Inside a soft cosmetic hand, something firm must join the wrist to the foam and to the finger wires. That is this part. Foam is moulded round it and must not come loose.

Zero is the wrist hub's face, on its axis, Z toward the fingers:
- Hub: brass, M12 x 1.5 thread, 18 mm deep from zero down.
- Five soft steel wires, 1.6 mm, stand upright at X, Y: thumb −14, 4; index −12, −7; middle −3, −11; ring 7, −9; little 14, −1. They start 1 mm above zero.
- The hand's skin leaves a round room of about 46 mm.

The knuckles, 90 mm up, are pushed sideways with 50 N. Keep it light. Yearly need: 1,500.

A disc with a stud does it in one piece, turned from 6061-T6 bar to save weight.

The stud is M12 x 1.5 and 15 mm long, so it ends 3 mm short of the hub's far end. Under the disc a 9.8 mm relief lets the thread run out and the disc seat flat. This is the weakest section: 50 N at about 92 mm gives 4.6 N m, or 50 MPa, against a yield of 276 MPa.

The disc is 40 mm across, which leaves about 3 mm of foam round it. It is 6 mm thick, so that each wire stands in 5 mm of metal. The holes are drilled through in a jig, then reamed to 1.585 mm, since a drill alone cuts too wide, and grip the 1.6 mm wires. A groove round the rim, 2 mm wide and 1.5 mm deep, keys the foam along the axis, and the wires keep it from turning.

The part in CadQuery (millimetres):

```python
"""Hand plate. The brief's zero, the wrist hub's face, lies at Z = 24 here; the axis and the way up are the same."""

import cadquery as cq

FINGER_WIRE_D = 1.6
WIRE_ROOTS = {"thumb": (-14, 4), "index": (-12, -7), "middle": (-3, -11), "ring": (7, -9), "little": (14, -1)}
HAND_PLATE_D = 40
HAND_PLATE_Z = (24, 30)
STUD_D = 12
STUD_L = 15


def groove(low, high, root_d, top_d):
    return [(top_d / 2, low), (root_d / 2, low), (root_d / 2, high), (top_d / 2, high)]


STUD_END, STUD_RELIEF = HAND_PLATE_Z[0] - STUD_L, (HAND_PLATE_Z[0] - 2.5, HAND_PLATE_Z[0], STUD_D - 2.2)
HAND_PLATE_GROOVE = (HAND_PLATE_Z[0] + 2, HAND_PLATE_Z[0] + 4, HAND_PLATE_D - 3)  # keys the foam
HAND_PLATE_OUTSIDE = [(STUD_D / 2 - 1, STUD_END), (STUD_D / 2, STUD_END + 1), *groove(*STUD_RELIEF, STUD_D)[:3], (HAND_PLATE_D / 2, HAND_PLATE_Z[0]),
                      *groove(*HAND_PLATE_GROOVE, HAND_PLATE_D), (HAND_PLATE_D / 2, HAND_PLATE_Z[1])]
WIRE_HOLE_D = FINGER_WIRE_D - 0.015

plate = (
    cq.Workplane("XZ")
    .polyline([(0, STUD_END), *HAND_PLATE_OUTSIDE, (0, HAND_PLATE_Z[1])])
    .close()
    .revolve(360, (0, 0, 0), (0, 1, 0))
)

wire_holes = (
    cq.Workplane("XY", origin=(0, 0, HAND_PLATE_Z[0]))
    .pushPoints(list(WIRE_ROOTS.values()))
    .circle(WIRE_HOLE_D / 2)
    .extrude(HAND_PLATE_Z[1] - HAND_PLATE_Z[0])
)

result = plate.cut(wire_holes)
```
